- Sets the tooth play between a crane's slewing pinion and its rack, once the housing is welded.
- It lies between the flat inner wall of a steel tube and a bronze guide on which the rack's back slides.
- Guide: 200 mm long, 44 high, 8 thick, with two M4 threads on its centre line, 70 mm either side of the middle. The screws come through the tube wall.
- The gap to fill is 2 mm by the drawing. Welding can make it anything from 1 to 3 mm.
- Pressure angle is 20°, so 0.1 mm of gap changes the play by 0.07 mm.
- The teeth press the guide against it with up to 7.8 kN.
- Greased surroundings. One for each of 100 cranes a year.

The gap is only known after welding, so the part must be cheap in several thicknesses. Flat sheet is. I laser-cut it from DC01, 2 mm as drawn, and the fitter picks between 1 and 3 mm. Zinc plating keeps it from rusting in the box and in the tube.

Two small washers at the screws would fill the gap too, but the rack presses on the middle of the guide, and the guide would bend between them. The shim therefore backs the whole guide, 200 × 44 mm. The pressure is then 7,800 N / 8,800 mm², under 1 MPa, and the shim does not settle.

The two holes are 4.5 mm, so the M4 screws pass freely and thread only into the guide. The corners are rounded to 3 mm.

The part in build123d (millimetres):

```python
"""Rack shim."""

from build123d import *

CLEAR = {3: 3.4, 4: 4.5, 5: 5.5, 6: 6.6, 8: 9, 10: 11, 12: 13.5, 16: 17.5}  # ISO 273, medium
RACK_GUIDE, GUIDE_SCREW_YS = (200, 44, 8), (-70, 70)
RACK_SHIM_T = 2  # chosen from 1 to 3 after welding, to set the backlash


def holes(diameter, *centres, mode=Mode.SUBTRACT):
    with Locations(*centres):
        Circle(diameter / 2, mode=mode)


with BuildPart() as shim:
    with BuildSketch():
        RectangleRounded(*RACK_GUIDE[:2], 3)
        holes(CLEAR[4], *[(y, 0) for y in GUIDE_SCREW_YS])
    extrude(amount=RACK_SHIM_T)

result = shim.part
```
